The table's legs are hollow boxes, each with two broad cheeks and two narrow edges. Design the edge; it serves front and back. With eight on a table, we need 40,000 a year.

The leg leans 11° in the plane of its cheeks. It is 225 wide, measured level, and 77 thick. Its ends are cut level, at 12 and 759 above the floor. The cheeks are 15 thick, lie flush with the leg's sides and are glued to the edges; their width can be cut to suit.

On one edge of each leg a trim, 77 wide, is glued over the whole outer face. The other edge stays in view.

A leg carries up to 1,600 N, and its foot stands 135 outboard of the joint at the top. Expect kicks and a damp mop.

Forty thousand strips a year should come off a saw and a cutter with little handling. I use MDF, painted black, with one section for both edges of the leg.

The section is a T: a lip 77 wide and 6 thick outside, and a tongue 47 wide behind it, 18 deep in all. The rebate on each side, 15 wide and 12 deep, takes a cheek. It sets the cheeks 47 apart and square without a jig, gives each a 12 mm glue face along the whole leg, and leaves only a thin lip to cover the cheek's sawn edge.

Both ends are cut at 11°, parallel to each other, which makes the strip 761 long along the leg.

The leaning leg bends with 1,600 x 0.135 = 216 Nm. Taken by the two edges alone, about 205 mm apart, that is roughly 1 MPa on 1,026 mm².

The model, in FreeCAD:

```python
"""Leg edge, lying along X: its outer face is on z = 0, its tongue points up, and the origin is at mid-length."""

import math
import FreeCAD as App
import Part
from FreeCAD import Vector

HEIGHT = 815
RAIL_H = 40
SHEET_T = 1
CORE_T = 15
BED_Z = HEIGHT - RAIL_H
CORE_Z = BED_Z - SHEET_T - CORE_T
LEG_T = 77
SPLAY = 11
CHEEK_T, EDGE_T, EDGE_LIP = 15, 18, 6
FOOT_H = 12
RAKE = math.tan(math.radians(SPLAY))
LEG_L = (CORE_Z - FOOT_H) / math.cos(math.radians(SPLAY))
BOTH = (-1, 1)

# side profile of the strip; its slanted ends come level on the leaning leg
profile = [
    Vector(-LEG_L / 2, -LEG_T / 2, 0),
    Vector(LEG_L / 2, -LEG_T / 2, 0),
    Vector(LEG_L / 2 - EDGE_T * RAKE, -LEG_T / 2, EDGE_T),
    Vector(-LEG_L / 2 - EDGE_T * RAKE, -LEG_T / 2, EDGE_T),
]
blank = Part.Face(Part.makePolygon(profile + profile[:1])).extrude(Vector(0, LEG_T, 0))

# a rebate each side takes a cheek
rebates = [
    Part.makeBox(
        2 * LEG_L, CHEEK_T, EDGE_T - EDGE_LIP,
        Vector(-LEG_L, side * (LEG_T - CHEEK_T) / 2 - CHEEK_T / 2, EDGE_LIP),
    )
    for side in BOTH
]

result = blank.cut(rebates)
Part.show(result)
```
